This wheel holds the adjustable weights that shake a sieve. Datum: the spindle's axis and the collar on which the wheel sits, z = 0.

- Spindle seat 28.04 mm, pressed, with an 8 x 7 x 40 mm key. The upper bearing's inner ring is at z = 54 and needs 0.5 mm of float.
- Four steel sector weights, 20 mm thick, between radii of 31.5 and 83.5 mm and 86° wide. They work in pairs, one above the other, clamped through the wheel by two M10 screws at 58 mm radius, 15° either side of the weight's middle.
- One pair is fixed. The other is set from 90° to 180° away from it and must stop at both ends. The setting must be readable from above.
- Each weight pulls outward with 845 N at 1,400 rpm and must be retained if its screws loosen.
- The casing leaves 94 mm radius at z = 0, and its cover begins at z = 54.
- 150 a year.

The weights must be caught as well as clamped, so they lie in grooves rather than on a flat disc. The wheel is turned from C45, 180 mm across and 50 mm high. A groove 20 mm deep in each face leaves a 10 mm web, a hub 62 mm across and a 6 mm rim. If the screws slip, the weight moves 0.5 mm and bears on the rim.

Two 11 mm holes take the fixed pair's screws. The movable pair's screws run in an 11 mm slot along the same 58 mm radius, from 75° to 195°. Its ends stop the screws at the 90° and 180° settings. Ticks 0.3 mm deep, every 10° on the upper rim, make the scale.

A 32 mm nose stands 3.5 mm above the hub and stops 0.5 mm below the bearing's inner ring. Two 8 mm holes in the hub hold the wheel to the mill's table. The keyway is broached.

The part in CadQuery (millimetres):

```python
"""Flywheel."""

import math

import cadquery as cq

wheel_d = 180
wheel_bore = 28
wheel_hub_d = 62
wheel_rim = 6
web_t = 10
wheel_step = 3.5
fixture_y, fixture_d = 23, 8  # two holes by which the wheel is screwed to the mill's table
collar_d = 32
weight_t = 20
weight_bolt_r = 58
weight_hole = 11
weight_play = 0.5
slot_from = 90
slot_to = 180
weight_bolt_angles = (-15, 15)
tick_step, tick_l, tick_w, tick_depth = 10, 8, 1, 0.3
wheel_key = (8, 7, 40, 4, 3.3)
wheel_h = web_t + 2 * weight_t
weight_r = wheel_d / 2 - wheel_rim - weight_play


def polar(r, angle):
    a = math.radians(angle)
    return r * math.cos(a), r * math.sin(a)


def hoop(inner_r, outer_r, h, z=0):
    return cq.Workplane("XY", origin=(0, 0, z)).circle(outer_r).circle(inner_r).extrude(h)


def keyway(key, bore):
    return cq.Workplane("XY").box(bore / 2 + key[4], key[0], 200, centered=(False, True, True))


def arc_slot(r, start, end, width, h):
    inner_r, outer_r = r - width / 2, r + width / 2
    middle = (start + end) / 2
    return (
        cq.Workplane("XY")
        .moveTo(*polar(inner_r, start))
        .threePointArc(polar(inner_r, middle), polar(inner_r, end))
        .tangentArcPoint(polar(outer_r, end), relative=False)
        .threePointArc(polar(outer_r, middle), polar(outer_r, start))
        .tangentArcPoint(polar(inner_r, start), relative=False)
        .close()
        .extrude(h)
    )


bolt_holes = (
    cq.Workplane("XY")
    .pushPoints([polar(weight_bolt_r, a) for a in weight_bolt_angles])
    .circle(weight_hole / 2)
    .extrude(wheel_h)
)
fixture_holes = (
    cq.Workplane("XY")
    .pushPoints([(0, -fixture_y), (0, fixture_y)])
    .circle(fixture_d / 2)
    .extrude(wheel_h)
)

# the scale of the unbalance
ticks = (
    cq.Workplane("XY", origin=(0, 0, wheel_h))
    .polarArray(weight_r, slot_from, slot_to - slot_from, (slot_to - slot_from) // tick_step + 1)
    .slot2D(tick_l + tick_w, tick_w)
    .extrude(-tick_depth)
)

result = (
    cq.Workplane("XY")
    .circle(wheel_d / 2)
    .extrude(wheel_h)
    .edges("%CIRCLE")
    .chamfer(1)
    .union(cq.Workplane("XY").circle(collar_d / 2).extrude(wheel_h + wheel_step))
    .cut(cq.Workplane("XY").circle(wheel_bore / 2).extrude(wheel_h + wheel_step))
    .cut(keyway(wheel_key, wheel_bore))
    .cut(hoop(wheel_hub_d / 2, wheel_d / 2 - wheel_rim, weight_t))
    .cut(hoop(wheel_hub_d / 2, wheel_d / 2 - wheel_rim, weight_t, weight_t + web_t))
    .cut(
        arc_slot(
            weight_bolt_r,
            slot_from + weight_bolt_angles[0],
            slot_to + weight_bolt_angles[1],
            weight_hole,
            wheel_h,
        )
    )
    .cut(bolt_holes)
    .cut(fixture_holes)
    .cut(ticks)
)
```
